A stepper turns an optical grating through a 10:1 gear pair. Wanted is the large gear, which only swings. Angles are from the line between spindle and pinion.

- Pinion: steel, 18 teeth, module 0.5, 20° pressure angle, 6 mm wide, 49.5 mm from the spindle.
- Spindle: 10.03 mm seat, 4 mm long, under a flange. Screw heads lie 4.6 mm below that flange.
- A 3 mm dowel in the flange, 9.5 mm from the axis, must travel from -19° to +19°. The home switch can take up 1° of error.
- Stops: 3 mm posts at 40 and 30 mm radius, their near sides on radial lines at -41° and +41°.
- A spring pulls on a 3 mm pin, 18 mm from the axis and 11° from the dowel on the plus side.
- The motor can press 22 N on a tooth at a stop.
- Opposite the pinion, the housing wall is 19 mm from the axis.
- Yearly number: 1,200.

A 10:1 ratio on an 18-tooth pinion asks for 180 teeth, a wheel 91 mm across. The housing wall at 19 mm rules that out, and the spindle swings only 38°, so I keep a 44° sector with 22 teeth. That leaves one and a half teeth beyond the travel at each end.

Its straight flanks lie 22° either side of the dowel, so they meet the posts at ±19°, give or take the dowel's play, and need no separate stop lugs.

The blank is laser-cut from 4 mm brass, which runs against steel without galling. The bore is reamed to 10 mm for a press fit, and the teeth are hobbed on that bore, so they run true to the spindle. At a stop a tooth sees about 22 / (4 x 0.5 x 0.45) = 24 MPa.

The press fit holds the sector. The dowel only sets its angle, so its hole is 3.2 mm: 0.1 mm of play at 9.5 mm is 0.6°, within what the home switch takes up. A 22 mm hub leaves 6 mm round the bore.

CAD program (FreeCAD, mm):

```python
"""Sector, its axis on z and the spindle's flange on top, at z = 4.

Angles run from x: the dowel lies at 161 degrees, and so does the line to the pinion at mid-swing.
"""

import FreeCAD as App
import Part
from FreeCAD import Vector
from math import acos, cos, degrees, radians, sin, tan

MODULE = 0.5
SECTOR_TEETH = 180
BACKLASH = 0.04
GEAR_T = 4
SECTOR = (139, 183)
SECTOR_BORE = 10
SECTOR_KEY = 3.2  # the dowel sets the sector within 0.6 degrees, which the home switch's slide takes up; the press fit holds it
POST_D = 3


def polar(radius, angle):
    return Vector(radius * cos(radians(angle)), radius * sin(radians(angle)), 0)


SPRING_POST, SECTOR_DOWEL = polar(18, 172), polar(9.5, sum(SECTOR) / 2)


def line(start, end):
    return Part.LineSegment(start, end).toShape()


def arc(start, middle, end):
    return Part.Arc(start, middle, end).toShape()


def gear_outline(teeth, numbers):
    """Draws the involute teeth with these numbers, from gap to gap; tooth 0 lies on x."""
    pitch = MODULE * teeth / 2
    base, root, tip = pitch * cos(radians(20)), pitch - 1.25 * MODULE, pitch + MODULE

    def half(r):
        angle = acos(min(1, base / r))
        return 90 / teeth + degrees(tan(radians(20)) - radians(20) - tan(angle) + angle - BACKLASH / 2 / pitch)

    edges = []
    for n in numbers:
        middle = 360 * n / teeth
        rising = [polar(r, middle - half(r)) for r in (root, pitch, tip)]
        falling = [polar(r, middle + half(r)) for r in (tip, pitch, root)]
        edges += [
            line(polar(root, middle - 180 / teeth), rising[0]),
            arc(*rising),
            line(rising[-1], falling[0]),
            arc(*falling),
            line(falling[-1], polar(root, middle + 180 / teeth)),
        ]
    return edges, root


edges, root = gear_outline(SECTOR_TEETH, range((SECTOR[0] + 1) // 2, (SECTOR[1] + 1) // 2))
hub = [polar(11, a) for a in (SECTOR[1], sum(SECTOR) / 2 + 180, SECTOR[0])]
edges += [
    line(polar(root, SECTOR[1]), hub[0]),
    arc(*hub),
    line(hub[-1], polar(root, SECTOR[0])),
]
sector = Part.Face(Part.Wire(edges)).extrude(Vector(0, 0, GEAR_T))

for d, place in ((SECTOR_BORE, Vector(0, 0, 0)), (POST_D, SPRING_POST), (SECTOR_KEY, SECTOR_DOWEL)):
    sector = sector.cut(Part.makeCylinder(d / 2, GEAR_T, place))

result = sector
Part.show(result)
```
